An electrical cabinet's door needs something to close against, inside a 1.5 mm sheet wall. Datum: the door's lower front corner, and its outer face, flush with the wall's.

The door is 520 wide and 829 mm high. Its upper rear corner is cut off from (296, 829) to (520, 698). The wall's opening is 3 mm larger all round. The door's edge is a flange 16 mm deep, which must press a foam strip from 5 to 3.5 mm.

The latch turns at (57, 426). Its tongue swings to within 1 mm of the front edge and pulls outward on a face 21 mm behind the datum. A door switch with an M16 barrel sits at (42, 276), looking at the door.

Dust must stay out, and the switchgear must pass through the opening. Make 120 a year.

The foam needs a continuous seat at one depth, so the part is a single five-sided frame folded from 1.5 mm DC01, laser-cut and welded behind the wall.

Depth follows from the stack: 16 mm of door flange, 3.5 mm of pressed foam and 1.5 mm of sheet put the back face at 21 mm, where the tongue pulls. Flanges 19.5 mm high reach from there to the wall's inner face.

The frame extends 8 mm outside the door's outline, which puts its flange 3.5 mm beyond the edge of the wall's opening, on sound metal. Inward it covers 10 mm. That supports the foam under the door's edge and gives the tongue 9 mm to catch, while the opening stays nearly full size.

At the switch the frame widens into a tab 32 mm high with a 16.5 mm hole, so no separate bracket is needed.

Folding alone leaves the frame's five corners open at the bends, by about 2 x 6 mm at the two blunt ones, and these openings lie outside the foam, so dust would pass round it into the cabinet. The corners are therefore welded shut with filler, over the flanges' full height, before the frame goes in. Once it is welded to the wall, the joint between flange and wall is closed all round with a paintable sealant, before the cabinet is painted.

CAD program (build123d, mm):

```python
"""Door catch. A rebate all round behind the door. It carries the gasket and the door's switch, and the latch's tongue turns behind it.
x runs to the rear, y up, and z outward from the frame's back face; the brief's datum lies at (226, 274, 21)."""

import math
from build123d import *

CLEAR = {2.5: 2.9, 3: 3.4, 4: 4.5, 5: 5.5, 6: 6.6, 8: 9, 10: 11, 12: 13.5, 16: 16.5}
SKIN = 1.5
DOOR_Y0 = 226
DOOR_Y1 = 746
DOOR_Z0 = 274
DOOR_Z1 = 1103
DOOR_SLOPE = (522, 972)
DOOR_LIP = 16
REBATE = (8, 10)
DOOR_FOAM_SET = 3.5
DOOR_SWITCH = (268, 550)
DOOR_SWITCH_TAB = 32
Z = Vector(0, 0, 1)


def spot(at, way, x=None):
    """A place whose z looks along way."""
    return Location(Plane(origin=at, z_dir=way) if x is None else Plane(origin=at, x_dir=x, z_dir=way))


def contour(*corners):
    """Half the section of a round piece, from corners (diameter, z); a third number chamfers the corner."""
    points, plain = [], [Vector(c[0] / 2, c[1]) for c in corners]
    for k, (corner, p) in enumerate(zip(corners, plain)):
        sides = (plain[k - 1], plain[(k + 1) % len(plain)])
        points += [p + (q - p).normalized() * corner[2] for q in sides] if len(corner) > 2 else [p]
    with BuildSketch(Plane.XZ) as half:
        with BuildLine():
            Polyline(*points, close=True)
        make_face()
    return half.sketch


def holes(spots, *corners):
    """A hole of this contour (diameter, depth) at each place, against the place's z."""
    with BuildPart() as drill:
        revolve(contour((0, -corners[0][1]), *((d, -deep) for d, deep in corners)), Axis.Z)
    with Locations(*spots):
        add(drill.part, mode=Mode.SUBTRACT)


def drilled(spots, d, depth, proud=0.0):
    """proud starts it above a curved face."""
    holes(spots, (d, -proud), (d, depth), (0, depth))


def on_top(points, z):
    return [spot((x, y, z), Z) for x, y in points]


def inset(corners, by):
    """A convex outline, counter-clockwise, with each side moved inward by its own amount."""
    points = [Vector(*c) for c in corners]
    normals = [Z.cross(b - a).normalized() for a, b in zip(points, points[1:] + points[:1])]
    moved = []
    for k, p in enumerate(points):
        m, n = normals[k - 1], normals[k]
        moved.append(p + Vector(by[k - 1] * n.Y - by[k] * m.Y, by[k] * m.X - by[k - 1] * n.X) / m.cross(n).Z)
    return moved


def folded(corners, heights, t, r=None):
    """Sheet on z = 0 with a flange bent up from each side that has a height. Corners and heights are outside sizes."""
    r = r or t
    base = inset(corners, [(r + t) * bool(h) for h in heights])
    sides = [(b - a).normalized() for a, b in zip(base, base[1:] + base[:1])]
    with BuildPart() as sheet:
        with BuildSketch():
            Polygon(*base, align=None)
        extrude(amount=t)
        for k, height in enumerate(heights):
            if not height:
                continue
            after = (k + 1) % len(base)
            length, across = (base[after] - base[k]).length, Plane(origin=base[k], x_dir=sides[k].cross(Z), z_dir=-sides[k])
            # At a blunt corner the bend ends short, as a relief.
            before, behind = (2 * t * bool(heights[j]) * (sides[k].get_angle(sides[j]) < 80) for j in (k - 1, after))
            with BuildSketch(across.offset(-before)):
                with Locations((0, r + t)):
                    Circle(r + t)
                    Circle(r, mode=Mode.SUBTRACT)
                Rectangle(r + t, r + t, align=(Align.MIN, Align.MIN), mode=Mode.INTERSECT)
            extrude(amount=before + behind - length)
            # Neighbouring flanges close the corner to within 0.3.
            early, late = (bool(heights[j]) * max(r * math.tan(math.radians(sides[k].get_angle(sides[j]) / 2)) - 0.3, 0) for j in (k - 1, after))
            with BuildSketch(across.offset(early)):
                with Locations((r, r + t)):
                    Rectangle(t, height - r - t, align=(Align.MIN, Align.MIN))
            extrude(amount=-(length + early + late))
    return sheet.part


DOOR = [(DOOR_Y0, DOOR_Z0), (DOOR_Y1, DOOR_Z0), (DOOR_Y1, DOOR_SLOPE[1]), (DOOR_SLOPE[0], DOOR_Z1), (DOOR_Y0, DOOR_Z1)]
TONGUE_Z = DOOR_LIP + DOOR_FOAM_SET + SKIN


def door_outline(grow):
    return [(p.X, p.Y) for p in inset(DOOR, [-grow] * len(DOOR))]


(outside, inside), (y, z) = REBATE, DOOR_SWITCH
with BuildPart() as catch:
    # The corners are welded shut against dust; the welds are left out
    add(folded(door_outline(outside), [TONGUE_Z - SKIN] * len(DOOR), SKIN))
    with BuildSketch():
        Polygon(*door_outline(-inside), align=None)
        with Locations((y + DOOR_SWITCH_TAB / 2, z)):
            Rectangle(y, DOOR_SWITCH_TAB, align=(Align.MAX, Align.CENTER), mode=Mode.SUBTRACT)
        fillet(vertices(), 5)
    extrude(amount=SKIN, mode=Mode.SUBTRACT)
    drilled(on_top([DOOR_SWITCH], SKIN), CLEAR[16], SKIN)

result = catch.part
```
